- The wheel of a flat fan sunk into a network card's heat sink. It draws air in from the open face and drives it down and out between the fins.
- Datum: the rotor's axis, z 0 at the open rim of its steel cup, z pointing out of the card.
- Cup: 20.0 mm across, 4.7 high, outer edge rounded by 0.8. The wheel sits on it and must run true.
- Around it: a round pocket 51 mm across, its floor at z -2.7 and fin tips at z 6.0.
- Three screw heads, 3.2 across, stand on the floor at radius 15.5, with tops at z -0.2.
- Nothing may pass z 6.8.
- Motor 12 V, 1.2 W, running continuously in air that enters at up to 45 °C and is warmed by the sink.
- 10,000 a year, balanced together with the rotor.

Warm air and continuous running call for a stiff plastic that keeps its shape, so the wheel is moulded in PBT with 30 % glass. At 46 mm across it clears the pocket by 2.5 mm.

Seven blades stand on a 22.4 mm hub, 10 mm apart along its rim. Each blade covers 7 mm of that, so neighbours never overlap seen along the axis and a plain two-plate mould opens without slides. The gate sits in the middle of the hub, so all blades fill alike. The blades are about 1 mm thick, close to the 1.1 mm hub wall.

Their rounded lower edges start at about z 0.8, which leaves some 1 mm over the screw heads. The hub ends at 5.8, under the fin tips.

The bore is 20.2 mm, leaving 0.1 mm for glue round the cup. Seven small ribs reach 0.04 mm into the cup's size and crush as it goes in, which centres the wheel while the glue sets.

CAD program (CadQuery, mm):

```python
"""Impeller."""

import cadquery as cq

DRAFT = 0.6
BLADES = 7
BLADE_PHASE = -2
BLADE_R = 0.3
IMPELLER_D = 46
HUB_D = 22.4
HUB_H = 5.8
HUB_WALL = 1.1
HUB_R = 0.6
BLADE_FACE = [(3.5, 5.2), (-0.2, 3.8), (-3.5, 1.6)]
BLADE_BACK = [(3.5, 4.3), (-0.2, 2.7), (-3.5, 0.5)]
MARK_D, MARK_DEPTH, MARK_R, MARK_ANGLE = 3.2, 0.15, 7.5, 210
HUB_BORE, BOND, RIB_R = HUB_D - 2 * HUB_WALL, 0.1, 0.5  # crush ribs centre the rotor's cup in its glue
CUP_D = HUB_BORE - 2 * BOND
CUP_H = HUB_H - HUB_WALL
CUP_R = 0.4

blade = (
    cq.Workplane("YZ")
    .moveTo(*BLADE_FACE[0])
    .threePointArc(BLADE_FACE[1], BLADE_FACE[2])
    .lineTo(*BLADE_BACK[2])
    .threePointArc(BLADE_BACK[1], BLADE_BACK[0])
    .close()
    .extrude(IMPELLER_D / 2)
    .edges("|X")
    .fillet(BLADE_R)
    .intersect(cq.Workplane("XY").circle(IMPELLER_D / 2).extrude(HUB_H))
    .cut(cq.Workplane("XY").circle(HUB_BORE / 2 + 0.3).extrude(HUB_H))
)

impeller = (
    cq.Workplane("XY")
    .circle(HUB_D / 2)
    .extrude(HUB_H, taper=DRAFT)
    .faces(">Z")
    .edges()
    .fillet(HUB_R)
)
for i in range(BLADES):
    impeller = impeller.union(blade.rotate((0, 0, 0), (0, 0, 1), BLADE_PHASE + i * 360 / BLADES))

cup = cq.Workplane("XY").circle(HUB_BORE / 2).extrude(CUP_H).faces(">Z").edges().fillet(CUP_R)
ribs = (
    cq.Workplane("XY")
    .polarArray(CUP_D / 2 + RIB_R - 0.04, 0, 360, BLADES)
    .circle(RIB_R)
    .extrude(CUP_H)
)
mark = (
    cq.Workplane("XY", origin=(0, 0, HUB_H))
    .polarArray(MARK_R, MARK_ANGLE, 360, 1)
    .circle(MARK_D / 2)
    .extrude(-MARK_DEPTH)
)

result = impeller.cut(cup).union(ribs).cut(mark)
```
